When no battery lead is plugged in, the battery socket of a power supply needs a cover that no finger can get past. The live blades end 7 behind the panel's face.

The panel has two M3 threads for it, 46 apart on a horizontal line. Take the point midway between them as the datum, seen from behind. The socket's window is 37 wide and 17 high, with its centre at x −1.5, z 0.

There is little room around it. A plug begins at x −27.8 and the case's rim at x 27.5. Screw heads reach up to z −10.7, and another cover begins at z 11.5.

Technicians take the cover off with a screwdriver to connect the battery. It is in plain view on a painted panel, in rooms of up to 40 °C. 4,000 a year.

The blades are 7 behind the panel, so a flat metal plate can lie over them safely. It is 1 mm galvanised steel, pierced, blanked and deburred, then powder coated because it is seen on a painted panel.

The height is 20. That laps the window by 1.5 above and below, and still clears the screw heads under it by 0.7 and the cover above it by 1.5.

The length follows from the screws. Their 3.4 holes are 46 apart, and at 51.5 long the plate keeps about 1 mm of metal outside each hole. At 50 long only 0.3 would be left, which would tear. Both ends stay within the room between plug and rim.

The corners have a radius of 3.

The part in build123d (millimetres):

```python
"""Module port cover, drawn lying on its back: the brief's z runs along y here, and z = 0 is the panel's face."""

from build123d import *

COVER_T = 1.0  # covers, straps, brackets
CLEAR = {2: 2.4, 2.5: 2.9, 3: 3.4, 4: 4.5, 5: 5.5}  # clearance holes
MODULE_COVER = (50, 20)
COVER_SCREWS = 46


def across(pitch, at=(0, 0)):
    return [(at[0] - pitch / 2, at[1]), (at[0] + pitch / 2, at[1])]


def holes(spots, d, depth=None, face=Plane.XY):
    with Locations(face), Locations(*spots):
        Hole(d / 2, depth)


with BuildPart() as cover:
    with BuildSketch():
        RectangleRounded(MODULE_COVER[0] + 1.5, MODULE_COVER[1], 3)  # longer, for a web beside the holes
    extrude(amount=COVER_T)
    holes(across(COVER_SCREWS), CLEAR[3])

result = cover.part
```
